The upper body half of a 32 g toy quadcopter holds four motors and the control board through 1.5 m falls, 1 mN m of motor torque and 0.16 N of thrust per rotor; 100,000 are needed a year. With z in mm down from the craft's top and the nose toward -y, it closes at z 21 on a lower half with a 27.2 waist, 5.2 arms and 9.8 pods bored 7.8, stays below a cage crossing at z 11.6, and carries warm-running 6 x 15 motors at x, y ±25.5, fronts at z 10.5, propeller hubs from z 9 up, spin directions marked. A 0.8 board ends at z 21 on 1.2 x 6 screws 21.4 out on the diagonals, heads at z 23.7; a guard's 2.9 peg and 5.4-wide bed, floor z 19.8, sit 7.9 beyond each motor; a 2.6 lens neck crosses the nose from z 20.3, a 4 x 3.2 socket the tail at x 2.8, centred on z 21.

Press fits, screw threads and a stiff thin shell suit ABS, injection-moulded and opened at the seam. Each motor sits on four crush ribs, 5.9 mm across, so the 6 mm can is gripped without the whole bore having to hold a tight size. Four windows between the ribs let heat out. A 1 mm cap stops the motor and leaves 0.5 mm to the propeller's hub.

Two spigot arcs, 7.6 mm across, centre the lower pods. A 1.2 mm thick ear lies in each guard's bed, with a hole for the peg, so that one screw can clamp guard and both halves. Four bosses end at z 20.2 to carry the board. Their screws cross 3.5 mm before they reach the boss, which leaves 2.5 mm in it: 1.5 mm of full thread and a 1 mm point.

The crown at z 13.7 clears the cage by 2.1 mm. One pip on an arm marks a clockwise rotor, two an anticlockwise one.

The part in CadQuery (millimetres):

```python
"""Canopy."""

import math
import cadquery as cq

MOTOR_PITCH = 51
ARM = MOTOR_PITCH / math.sqrt(2)
ARM_ANGLES = (225, 315, 45, 135)  # front left, front right, rear right, rear left
SPINS = (1, -1, 1, -1)  # about +Z
SEAM_Z = 21  # the shells meet here
DRAFT = 1.5
SCREW_LONG = 6
PILOT_D = 0.95
PILOT_EXTRA = 0.6  # room under a screw's tip
PEG_D = 2.9
PLAY = 0.1
CANOPY_SKIN = ((21, 13.6, 32, 2.6), (19.2, 13.5, 32, 2.55), (17.6, 13, 33, 1.4), (17.2, 11.6, 25, 0.7), (15.2, 9.6, 14, 1.8), (13.9, 6, 6, 2.6), (13.7, 2.4, 2, 1.4))
CANOPY_ROOM = ((21.4, 12.67, 32, 1.67), (19.5, 12.55, 32, 1.6), (18.3, 12.2, 32, 0.8), (18.1, 11, 24, 0.4), (16.1, 9.1, 13.4, 1.3), (14.9, 5.7, 5.8, 2.3), (14.7, 2.3, 2, 1.3))
WALL = 0.9
BODY_SCREW_R, BODY_SEAT_Z = 21.4, 23.7
CANOPY_BOSS_D = 2.8
GILL_X, GILL_W, GILL_ANGLE = (8.3, 9.9, 11.5), 0.8, 22
POD_D = 9.8
EAR_X = 7.9
EAR_W = 5.2
CANOPY_EAR_T = 1.2  # lies in the guard's collar, so that the ear screw ties both halves of the arm
HOLDER_D, HOLDER_Z, HOLDER_COLLAR_Z = 9, 9.5, 18
WINDOW_W, WINDOW_Z, CAP_W, CAP_HOLE = 3.2, 15.3, 4.6, 2.6
SPIGOT_D, SPIGOT_H, SPIGOT_SLIT, SPIGOT_GAP = 7.6, 0.8, 1.1, 4  # two arcs centre the pod on its holder, and the inner one holds the motor's leads in its slit
MOTOR_D = 6
MOTOR_Z = 10.5
MOTOR_BORE = (6.02, 6.46)
MOTOR_SEAT_D, MOTOR_SEAT_L = 5.9, 7.5  # over four crush ribs
CRUSH_RIB_H, CRUSH_RIB_W, CRUSH_RIB_LEAD = 0.5, (0.36, 0.1), 1.2  # straight crest, drafted flanks
PIP_D, PIP_H, PIP_PITCH = 0.8, 0.25, 1.4  # one pip marks a clockwise propeller and its arm, two an anticlockwise one
ARM_PIP_R = 29
ARM_PIP_Z = (17.55, 17.3)
LENS_Z = 22
LENS_FRONT = -13.75
LENS_NECK_D = 2.6
LENS_NECK_L = 1.35
LENS_KEY = 1.7
BOARD_T = 0.8
SOCKET_AT, SOCKET_SIZE, SOCKET_PLAY = (2.8, 10.7), (4, 6.5, 3.2), 0.15
UP = (True, True, False)


def lean(height, angle=DRAFT):
    return height * math.tan(math.radians(angle))


def polar(radius, angle):
    return radius * math.cos(math.radians(angle)), radius * math.sin(math.radians(angle))


def on_arms(part, radius=ARM):
    shape = part.val()
    return cq.Workplane("XY").polarArray(radius, 45, 360, 4).eachpoint(lambda loc: shape.moved(loc))


def taper(d0, z0, d1, z1, x0=0):
    """A drafted round post between two heights."""
    return cq.Workplane(obj=cq.Solid.makeCone(d0 / 2, d1 / 2, z1 - z0, cq.Vector(x0, 0, z0)))


def turned(*corners):
    """A solid of revolution about Z through (radius, height) corners."""
    return cq.Workplane("XZ").polyline(corners).close().revolve(360, (0, 0), (0, 1))


def pips(spin):
    return range(1 if spin > 0 else 2)


def star(z, waist, reach, tip):
    """A level section of the X-shaped body: four round tips joined by hollow sides."""
    centre, slope = reach / math.sqrt(2), math.pi / 4
    for _ in range(30):
        x, y = centre - tip * math.sin(slope), centre + tip * math.cos(slope)
        slope = math.atan((y - waist) / (0.525 * x))
    dip = y - (y - waist) / 0.75
    side = cq.Edge.makeBezier([cq.Vector(px, py, z) for px, py in ((-x, y), (-0.3 * x, dip), (0.3 * x, dip), (x, y))])
    end = cq.Edge.makeThreePointArc(cq.Vector(x, y, z), cq.Vector(*polar(reach + tip, 45), z), cq.Vector(y, x, z))
    return cq.Wire.assembleEdges([
        edge.rotate(cq.Vector(0, 0, 0), cq.Vector(0, 0, 1), angle)
        for angle in (0, -90, -180, -270)
        for edge in (side, end)
    ])


def hull(rows, steps=12):
    n = len(rows) - 1
    blend = lambda t: [sum(math.comb(n, k) * t ** k * (1 - t) ** (n - k) * size for k, size in enumerate(sizes)) for sizes in zip(*rows)]
    return cq.Workplane(obj=cq.Solid.makeLoft([star(*blend(step / steps)) for step in range(steps + 1)]))


def canopy_skin():
    """The canopy as a solid, with all that is sunk into it from outside."""
    holder = turned(
        (0, HOLDER_Z), (HOLDER_D / 2 - lean(HOLDER_COLLAR_Z - HOLDER_Z, 1), HOLDER_Z), (HOLDER_D / 2, HOLDER_COLLAR_Z - 0.7),
        (POD_D / 2 - lean(SEAM_Z - HOLDER_COLLAR_Z), HOLDER_COLLAR_Z), (POD_D / 2, SEAM_Z), (0, SEAM_Z),
    ).faces("<Z").edges().fillet(0.9)
    ear_draft = 2 * lean(CANOPY_EAR_T)
    ear = (
        cq.Workplane("XY", origin=(EAR_X / 2, 0, SEAM_Z - CANOPY_EAR_T))
        .slot2D(EAR_X + EAR_W - ear_draft, EAR_W - ear_draft)
        .workplane(offset=CANOPY_EAR_T)
        .slot2D(EAR_X + EAR_W, EAR_W)
        .loft()
    )
    window_h = WINDOW_Z - HOLDER_Z + 0.2
    window_draft = 2 * lean(window_h, 3)
    windows = (
        cq.Workplane("XY", origin=(0, 0, WINDOW_Z - window_h))
        .polarArray(CAP_W / 2 + 2.3, 45, 360, 4)
        .rect(4 + window_draft, WINDOW_W - 0.2 + window_draft)
        .extrude(window_h, taper=3)
    )
    holder = (
        holder.union(ear)
        .cut(taper(PEG_D + 2 * PLAY, SEAM_Z - CANOPY_EAR_T, PEG_D + PLAY, SEAM_Z, EAR_X))
        .cut(windows)
        .cut(taper(CAP_HOLE + 0.1, HOLDER_Z, CAP_HOLE, MOTOR_Z + 0.5))
    )

    skin = (
        hull(CANOPY_SKIN)
        .cut(on_arms(cq.Workplane("XY").circle(MOTOR_D / 2 + 0.5).extrude(2 * SEAM_Z)))
        .union(on_arms(holder))
    )
    for angle, spin in zip(ARM_ANGLES, SPINS):
        for k in pips(spin):
            z = ARM_PIP_Z[k] - PIP_H
            pip = taper(PIP_D - 0.2, z, PIP_D, z + 3 * PIP_H, ARM_PIP_R - k * PIP_PITCH)
            skin = skin.union(pip.rotate((0, 0, 0), (0, 0, 1), angle))
    gill_draft = 2 * lean(5, 1)
    for side in (1, -1):
        gills = (
            cq.Workplane("XY", origin=(0, 0, SEAM_Z - 1.5 - 5))
            .pushPoints([(side * x, -CANOPY_SKIN[0][1] - x * x / 42 + 0.55) for x in GILL_X])
            .slot2D(2.6 + gill_draft, GILL_W + gill_draft, 90 - side * GILL_ANGLE)
            .extrude(5, taper=1)
        )
        skin = skin.cut(gills)
    return skin


def canopy_room():
    """What is hollow in the canopy, round its four screw bosses."""
    seat_z = SEAM_Z - BOARD_T
    floor_z = BODY_SEAT_Z - SCREW_LONG - PILOT_EXTRA
    sections = []
    for z, crest, width in ((0, 0, CRUSH_RIB_W[0]), (MOTOR_SEAT_L, 0, CRUSH_RIB_W[1]), (MOTOR_SEAT_L + CRUSH_RIB_LEAD, 0.35, CRUSH_RIB_W[1])):
        root = width / 2 + lean(CRUSH_RIB_H, 30)
        corners = ((0, width / 2), (0, -width / 2), (CRUSH_RIB_H, -root), (CRUSH_RIB_H, root))
        sections.append(cq.Wire.makePolygon([cq.Vector(MOTOR_SEAT_D / 2 + crest + x, y, MOTOR_Z + z) for x, y in corners], close=True))
    rib = cq.Workplane(obj=cq.Solid.makeLoft(sections, True))

    bore = turned((0, MOTOR_Z), (MOTOR_BORE[0] / 2, MOTOR_Z), (MOTOR_BORE[1] / 2, SEAM_Z), (MOTOR_BORE[1] / 2, SEAM_Z + 0.5), (0, SEAM_Z + 0.5))
    for angle in (0, 90, 180, 270):
        bore = bore.cut(rib.rotate((0, 0, 0), (0, 0, 1), angle))

    # notch for the lens
    lens_notch = cq.Workplane("XY", origin=(0, LENS_FRONT + LENS_NECK_L / 2, LENS_Z - LENS_KEY)).box(LENS_NECK_D, 3, LENS_KEY, centered=UP)
    # notch for the socket
    socket_notch = cq.Workplane("XY", origin=(SOCKET_AT[0], SOCKET_AT[1] + SOCKET_SIZE[1] / 2 - 1, SEAM_Z)).box(
        SOCKET_SIZE[0] + 2 * SOCKET_PLAY, 5, SOCKET_SIZE[2] + 2 * SOCKET_PLAY
    )
    return (
        hull(CANOPY_ROOM)
        .cut(on_arms(cq.Workplane("XY").circle(MOTOR_BORE[1] / 2 + WALL).extrude(2 * SEAM_Z)))
        .union(on_arms(bore))
        .cut(on_arms(taper(CANOPY_BOSS_D + 0.2, seat_z - 5, CANOPY_BOSS_D, seat_z), BODY_SCREW_R))
        .union(on_arms(taper(PILOT_D - 0.03, floor_z, PILOT_D, seat_z + 0.3), BODY_SCREW_R))
        .union(lens_notch)
        .union(socket_notch)
    )


def holder_spigot():
    return (
        turned((MOTOR_BORE[1] / 2, SEAM_Z), (SPIGOT_D / 2, SEAM_Z), (SPIGOT_D / 2 - 0.02, SEAM_Z + SPIGOT_H - 0.3),
               (SPIGOT_D / 2 - 0.25, SEAM_Z + SPIGOT_H), (MOTOR_BORE[1] / 2 + 0.02, SEAM_Z + SPIGOT_H))
        .cut(cq.Workplane("XY", origin=(-SPIGOT_D / 2, 0, SEAM_Z)).box(3, SPIGOT_SLIT, SPIGOT_H, centered=UP))
        .cut(cq.Workplane("XY", origin=(0, 0, SEAM_Z)).box(SPIGOT_GAP, POD_D, SPIGOT_H, centered=UP))
    )


def make_canopy():
    return canopy_skin().cut(canopy_room()).union(on_arms(holder_spigot()))


result = make_canopy()
```
